- Fixed step in a roughness tester. As the pickup holder is drawn in to park, a ramp beneath it climbs this step and raises the stylus off the work.
- Datum, mm: x rearward from the drive frame's front, y from mid-plane, z from the work.
- Frame seat: faces down at z 4.3, y 5.1–9.8, x 53–72; M1.6 threads at x 57 and 62.5, y 7.4.
- Holder: 9.2 wide underneath, centred on y 0, flat at z 3.7. Its ramp starts at x 46.5 and rises rearward at 15°.
- It must run free for 17.5 of travel and rest at z 4.3 after 21.
- Keep out: slide beyond y −5.1; screw heads behind x 73; case floor at z 1.5.
- Load at y 0: 1.6 N parked, 25 N if the parked nose is pushed.
- 1,500 a year.

The frame's seat is already at the height where the holder must rest, so a flat plate screwed under it will do, with no bend. It is L-shaped. One leg lies along the seat and takes both screws, outside the holder's path; the other, 4 mm wide, reaches across to y −4.5.

The cross leg's front edge is at x 67. The ramp reaches z 4.3 at 2.2 mm behind its start, so with the holder level it touches after 18.3 mm of travel, clear of the 17.5 mm stroke.

The 25 N push sets the material. At the cross leg's root, 25 × 5.4/(4 × 0.8²/6) gives 316 MPa, and the leg beside the rear screw also twists. Annealed 304 would stay bent. Hard 301 strip, 0.8 mm thick, springs back. I laser-cut it, deburr it and polish the edge that the ramp climbs.

The part in CadQuery (millimetres):

```python
"""Lift plate. Its origin lies on the underside, straight below the edge that the ramp climbs: at x 67, y 0, z 3.5 from the brief's datum."""

import cadquery as cq

DRIVE_W = 23
CASE_STEP = 0.5
CASE_WALL = 1
FRAME_PLAY = 0.2
CASE_INSET = CASE_STEP + CASE_WALL
FRAME_HALF = DRIVE_W / 2 - CASE_INSET - FRAME_PLAY
SHAFT_Y = 7.4
LIFT_U, LIFT_L, LIFT_T, LIFT_SCREWS, LIFT_YS = 67, 4, 0.8, (57, 62.5), (-4.5, 5.4)  # plate that the ramp climbs; it springs under a push on the parked nose
BLANK_R = 0.5
FINE_CLEAR = 1.8

front, (near, side), far = LIFT_SCREWS[0] - 2.5 - LIFT_U, LIFT_YS, FRAME_HALF - 0.2
plate = (
    cq.Workplane("XY")
    .polyline([(0, near), (LIFT_L, near), (LIFT_L, far), (front, far), (front, side), (0, side)])
    .close()
    .extrude(LIFT_T)
    .edges("|Z")
    .fillet(BLANK_R)
    .faces(">Z")
    .workplane(origin=(0, 0, 0))
    .pushPoints([(u - LIFT_U, SHAFT_Y) for u in LIFT_SCREWS])
    .hole(FINE_CLEAR)
)

result = plate
```
